The gearbox of a robot's side brush opens downwards, and hair and grit come from below. This part closes it and steadies two gears. Origin: the brush's axis on the case's rim; coordinates are (forward, right) in mm, and heights point away from the case.

- Case outline: a belt round circles of radius 16.8 at (0, 0), 12.8 at (16.5, -20) and 13.0 at (3.5, -17.6).
- Screw bosses, 4.8 mm in diameter for 2.2 mm screws: (-10, -22) and (28.5, -12.5).
- Brush shaft: nylon, 8 mm in diameter, passes out at (0, 0). It turns at 320 rpm with up to 10 N sideways.
- Fixed gear pin: 2 mm in diameter at (3.5, -17.6), standing 2.1 mm proud of the rim.
- Gears end 0.3 mm below the rim.
- Free height: 8 mm at the shaft, falling to 5.5 mm at the case's outer edge near (11, 12).

300,000 a year are needed.

Besides closing the case, the cover is a bearing, so I mould it in acetal and let the nylon shaft run in it directly. That saves a bush.

The plate is 1.8 mm thick and follows the case's outline, with a lug at each screw. Its flat inner face should meet the whole rim, to keep hair out. The case's two screw bosses alone can't be relied on for that: both lie on one side, and the edge beyond the shaft is 36 mm from the line between them. A moulded plate can warp there by more than a hair's thickness. So the cover has a third lug and screw at (-6, 17.5), and I ask the case's designer for a third boss there, 4.8 mm in diameter like the others.

The opposite edge, near (20, -32), still lies 17 mm outside the line between the first two screws. The mould is therefore corrected until the inner face comes out slightly hollow, never crowned: its edges then meet the rim first, and the screws press them down.

Round the shaft a boss of 15 mm holds a bore 3 mm long. The bore is 8.2 mm, for 0.2 mm of play. At 10 N the pressure is 10 / (8 x 3) = 0.4 MPa, and the surface moves at 0.13 m/s, so the dry pair is lightly loaded.

The bore alone doesn't keep hair and grit out, though: with the shaft pushed aside, the play is a gap of 0.2 mm, and a hair is less than 0.1 mm thick. So the boss goes on beyond the bore and ends 5 mm above the rim, within the 8 mm that are free. A recess in its end, 12 mm wide and 2 mm deep, takes a felt ring 1.5 mm thick with a 7.5 mm hole. The shaft presses 0.25 mm into the felt all round, and can move only 0.1 mm from the bore's middle, so no gap opens. Glue hardly holds on acetal, so the recess's edge is pressed in hot over the ring at three points.

A second boss of 5 mm holds the gear pin's free end in a blind hole of 2.14 mm, so the pin is carried at both ends. The hole is 2.4 mm deep and leaves 0.3 mm beyond the pin's tip, so the cover closes on the rim and not on the pin.

The model, in OpenSCAD:

```openscad
// Brush gear cover. x points forward and y to the right, from the robot's middle; the brief's origin is at (93.5, 103, 11.9).

$fn = 96;
eps = 0.01;

DRAFT = 0.6;
SMALL_CLEAR = 2.6;
SMALL_BOSS = 4.8;
// gears: [module, teeth]
PINION = [0.5, 12];
CLUSTER_WHEEL = [0.5, 40];
CLUSTER_PINION = [0.6, 13];
BRUSH_GEAR = [0.6, 46];
SHIFT = 0.4;
LONG_TIP = 0.1;  // the cluster wheel's teeth are longer, so that the first stage stays in mesh over the play of its pin
GEAR_PIN = [2, 14];
RIM_T = 11.9;
LID_T = 1.8;
BRUSH = [93.5, 103];
BRUSH_MOTOR = [110, 83];
BRUSH_EARS = [[83.5, 81], [122, 90.5], [87.5, 120.5]];  // the third keeps the edge beyond the shaft on the rim; the case still needs a boss for it

function polar(r, angle, about = [0, 0]) = about + r * [cos(angle), sin(angle)];

function bearing(a, b) = atan2(b[1] - a[1], b[0] - a[0]);

// The place ra from a and rb from b.
function between(a, ra, b, rb, side) =
    let (d = norm(b - a))
    polar(ra, bearing(a, b) + side * acos((ra * ra + d * d - rb * rb) / (2 * ra * d)), a);

function shift(gear) = gear[1] < 17 ? SHIFT : 0;

function centres(a, b) = a[0] * ((a[1] + b[1]) / 2 + shift(a) + shift(b));

function tip_r(gear) =
    gear[0] * (gear[1] / 2 + 1 + shift(gear) * 0.6) + (gear == CLUSTER_WHEEL ? LONG_TIP : 0);

FIRST_STAGE = centres(PINION, CLUSTER_WHEEL);
BRUSH_CLUSTER = between(BRUSH_MOTOR, FIRST_STAGE, BRUSH, centres(CLUSTER_PINION, BRUSH_GEAR), 1);

// The outline of a belt round circles [centre, r], which are listed anticlockwise.
function belt(circles, steps = 48) =
    let (
        n = len(circles),
        ways = [for (k = [0 : n - 1])
            let (a = circles[k], b = circles[(k + 1) % n])
            bearing(a[0], b[0]) - acos((a[1] - b[1]) / norm(b[0] - a[0]))]
    )
    [for (k = [0 : n - 1])
        let (from = ways[(k + n - 1) % n], turn = (ways[k] - from + 720) % 360)
        for (i = [0 : steps])
            polar(circles[k][1], from + turn * i / steps, circles[k][0])];

// The centre of a polygon's area.
function centroid(points) =
    let (
        n = len(points),
        areas = [for (k = [0 : n - 1]) cross(points[k], points[(k + 1) % n])],
        sums = [for (k = [0 : n - 1]) points[k] + points[(k + 1) % n]],
        ones = [for (k = [0 : n - 1]) 1]
    )
    areas * sums / (3 * (areas * ones));

module slot(a, b, r) {
    hull()
        for (at = [a, b])
            translate(at) circle(r);
}

// A boss that narrows from start to end; its foot sinks into the lid.
module boss(at, d, start, end) {
    translate([at[0], at[1], start - eps])
        cylinder(
            h = end - start + eps,
            r1 = d / 2 + eps * tan(DRAFT),
            r2 = d / 2 - (end - start) * tan(DRAFT)
        );
}

module hole(at, d, start, end) {
    translate([at[0], at[1], start])
        cylinder(h = end - start, d = d);
}

BRUSH_SHAFT_D = 8;
// the recess for the felt ring round the shaft; its edge is pressed in hot over the ring
FELT_D = 12;
FELT_ROOM = 2;
GEAR_ROOM = 0.8;
CASE_WALL = 1.6;
MOTOR_ROOM = 11.2;

function round_gear(at, gear, g) = [at, tip_r(gear) + GEAR_ROOM + g];

function brush_chamber(g) = belt([
    round_gear(BRUSH_CLUSTER, CLUSTER_WHEEL, g),
    [BRUSH_MOTOR, MOTOR_ROOM + g],
    round_gear(BRUSH, BRUSH_GEAR, g)
]);

// The chamber's outline with a lug for each ear.
module eared(chamber, ears, r = SMALL_BOSS / 2) {
    middle = centroid(chamber);
    polygon(chamber);
    for (at = ears)
        slot(at, polar(7, bearing(at, middle), at), r);
}

module brush_cover() {
    lid_top = RIM_T + LID_T;
    felt_top = RIM_T + 3 + FELT_ROOM;

    difference() {
        union() {
            translate([0, 0, RIM_T])
                linear_extrude(height = LID_T)
                    eared(brush_chamber(CASE_WALL), BRUSH_EARS);
            boss(BRUSH_CLUSTER, 5, lid_top, GEAR_PIN[1] + 1.4);
            boss(BRUSH, FELT_D + 3, lid_top, felt_top);
        }
        hole(BRUSH_CLUSTER, GEAR_PIN[0] + 0.14, RIM_T - eps, GEAR_PIN[1] + 0.3);
        hole(BRUSH, FELT_D, RIM_T + 3, felt_top + eps);
        hole(BRUSH, BRUSH_SHAFT_D + 0.2, RIM_T - eps, felt_top + eps);
        for (at = BRUSH_EARS)
            hole(at, SMALL_CLEAR, RIM_T - eps, lid_top + eps);
    }
}

brush_cover();
```
